- Two of these hang a bag gripper's beams from the channel under a robot's flange.
- Datum: the middle of the flange's face, y across the plate, depth downward.
- Channel: steel, 220 mm wide, with legs 76 deep. A plate closes each end and is joined to it for good.
- Beam: 80 mm high, its top at a depth of 188, against the plate's inner face. It has 8 mm slots at depths 208 and 248 that take M8 nuts.
- Cross plate: aluminium, 80 mm wide and 346 long, screwed under both beams at a depth of 268. It fills the whole space between the two plates.
- One of the two plates carries a valve block outside: 92 x 64 mm, with two M5 screws 78 apart. Four 8 mm hoses and two thin cables pass inside through a grommet for a 30 mm hole.
- Load per plate, from 100 kg of gripper and bag: 1 kN downward at 2 g, and 490 N square to the plate at a depth of 228.
- Dusty hall. 600 a year.

Sideways swing sets the thickness. Below the channel's legs the plate is a cantilever: 490 N × 152 mm = 74 N m. Across 220 mm of 6.35 mm steel that makes 50 MPa. The next thinner sheet, 4.76 mm, would see 90 MPa beside a weld that is loaded at every cycle.

S235 welds without fuss to the channel. The plate is as wide as the channel and 266 mm deep, so it ends 2 mm above the beam's underside. At 270 mm it would overlap the ends of the cross plate by 2 mm with no clearance, and paint or the pull of the welds would keep that plate from seating. Four 9 mm holes, at y = ±85 in both slot rows, spread the beam's pull.

The valve block sits high, centred at (58, -42), on M5 threads cut in the plate. The hose hole lies below it at (70, -160). I give both plates the same holes, although only one uses them, so there is one part to cut and stock. It is laser-cut, tapped and tumbled, and painted after welding. One thread lies too near the weld for an unbroken fillet: from the rim of the M5 hole at y = 97 to the channel's 6.35 mm leg there are only 4 mm, and a 5 mm fillet inside that corner would run into it. So I have the fillet left out for 10 mm to each side of this hole. Below the gap 24 mm of it remain, at the leg's end, where the swing pulls hardest.

CAD program (FreeCAD, mm):

```python
"""Adapter side, drawn flat from the middle of its top edge: x is the brief's y, y points up, so that depths are negative, and z runs through the thickness."""

import math
import FreeCAD as App
import Part
from FreeCAD import Vector

CLEARANCE = {3: 3.4, 4: 4.5, 5: 5.5, 6: 6.6, 8: 9, 10: 11, 12: 13.5, 16: 17.5, 20: 22}


def polar(radius, angle, centre=(0, 0)):
    return centre[0] + radius * math.cos(math.radians(angle)), centre[1] + radius * math.sin(math.radians(angle))


def circle_of(count, diameter, centre=(0, 0), start=0):
    return [polar(diameter / 2, start + 360 * k / count, centre) for k in range(count)]


THICK = 6.35
BEAM_TOP = -188
BEAM_MODULE = 40
ADAPTER_HALF = 110
SIDE_HEIGHT = 266  # ends 2 mm above the cross plate
SIDE_BOLTS = [(y, BEAM_TOP - BEAM_MODULE * k) for y in (-85, 85) for k in (0.5, 1.5)]
HOSE_HOLE = (70, -160, 30)  # x, y, diameter
VALVE_PLACE = (58, -42)
VALVE_SCREWS = circle_of(2, 78, VALVE_PLACE)  # no weld within 10 mm above and below the one at x = 97


def plain(points, size):
    return [(x, y, CLEARANCE[size]) for x, y in points]


def threaded(points, size):
    return [(x, y, size, "tap") for x, y in points]


# holes: x, y, diameter, and "tap" or "ream" if they are finished later
holes = plain(SIDE_BOLTS, 8) + threaded(VALVE_SCREWS, 5) + [HOSE_HOLE]

plate = Part.makeBox(2 * ADAPTER_HALF, SIDE_HEIGHT, THICK, Vector(-ADAPTER_HALF, -SIDE_HEIGHT, 0))
corners = [e for e in plate.Edges if abs(e.CenterOfMass.z - THICK / 2) < 1e-3]
plate = plate.makeFillet(3, corners)

drills = [Part.makeCylinder(d / 2, THICK + 2, Vector(x, y, -1)) for x, y, d, *_ in holes]
result = plate.cut(drills)
Part.show(result)
```
